The on-off switch of this toy sits deep inside, and a finger has to reach it from the top. Design the piece between them; 50,000 a year.

Take the top of the switch's plunger as z 0. The plunger is 3.5 mm across, takes 3.5 N to press, moves 0.25 mm and returns by itself. A guide tube surrounds the way from z 7.3 to z 15; its bore is 3.45 mm at the lower end and 3.6 mm at the upper. The shell's top has a 4.3 mm hole from z 23.8 to z 25.5, with a space 5.8 mm across beneath it.

The finger end should stand at least 4 mm above the shell. It must not come out when the toy is upside down or a cat bites at it. A hard press is 30 N. It is dropped into the guide before the shell's top goes on.

The piece is a long pin with a collar, 30 mm from end to end, moulded in ABS. The collar is 5.4 mm across and 1 mm thick, so it cannot pass the 4.3 mm hole. It sits 0.5 mm below the shell, which leaves the switch unloaded when nobody presses.

The stem is 3 mm at its lower end and widens with the draft. In the tube it keeps about 0.3 mm of play all the way, because the tube widens too. A 0.3 mm chamfer helps it in and leaves an end face 2.4 mm across. A 30 N press gives 30 / 4.52 mm² = 6.6 MPa there, which ABS bears easily.

The cap is 3.9 mm at the top, with a rounded edge, and stands 4.5 mm proud. Both ends taper away from the collar, so the mould parts there and any flash stays hidden inside the shell.

The part in OpenSCAD (millimetres):

```openscad
// Button. z = 0 is the end of the stem, which rests on the switch.

$fn = 96;

WALL = 1.7;
SHOULDER_Z = 66.5;
CEILING_Z = SHOULDER_Z - WALL;
DRAFT = 0.6;
LEAD_IN = 0.3;
BUTTON_D = 4;
BUTTON_PROUD = 4.5;
BUTTON_FLANGE_D = 5.4;
BUTTON_FLANGE_T = 1;
BUTTON_PLAY = 0.5;
STEM_D = 3;
SWITCH_H = 4.3;
BOARD_Z = 35.5;
BOARD_T = 1.2;
BOARD_TOP_Z = BOARD_Z + BOARD_T;
BUTTON_Z = BOARD_TOP_Z + SWITCH_H;
BUTTON_STEM_L = CEILING_Z - BUTTON_PLAY - BUTTON_FLANGE_T - BUTTON_Z;
BUTTON_TOP = SHOULDER_Z + BUTTON_PROUD - BUTTON_Z;
BUTTON_FILLET = 0.5;
FILLET_STEPS = 24;

// The radius of a drafted post at a distance from its free end, where it is d across.
function post_r(d, distance) = d / 2 + distance * tan(DRAFT);

module button() {
    cap_d = BUTTON_D - 0.06;
    flange_top = BUTTON_STEM_L + BUTTON_FLANGE_T;

    // The centre of the rounding, tangent to the top and to the drafted side.
    fillet_x = post_r(cap_d, BUTTON_FILLET) - BUTTON_FILLET / cos(DRAFT);
    fillet_z = BUTTON_TOP - BUTTON_FILLET;

    rotate_extrude()
        polygon(concat(
            // stem, with its lead-in
            [
                [0, 0],
                [STEM_D / 2 - LEAD_IN, 0],
                [STEM_D / 2 + LEAD_IN * sin(DRAFT), LEAD_IN * cos(DRAFT)],
                [post_r(STEM_D, BUTTON_STEM_L), BUTTON_STEM_L]
            ],
            // flange
            [
                [BUTTON_FLANGE_D / 2, BUTTON_STEM_L],
                [BUTTON_FLANGE_D / 2, flange_top],
                [post_r(cap_d, BUTTON_TOP - flange_top), flange_top]
            ],
            // rounded top
            [
                for (i = [0 : FILLET_STEPS])
                    let (a = DRAFT + (90 - DRAFT) * i / FILLET_STEPS)
                        [fillet_x + BUTTON_FILLET * cos(a), fillet_z + BUTTON_FILLET * sin(a)]
            ],
            [[0, BUTTON_TOP]]
        ));
}

button();
```
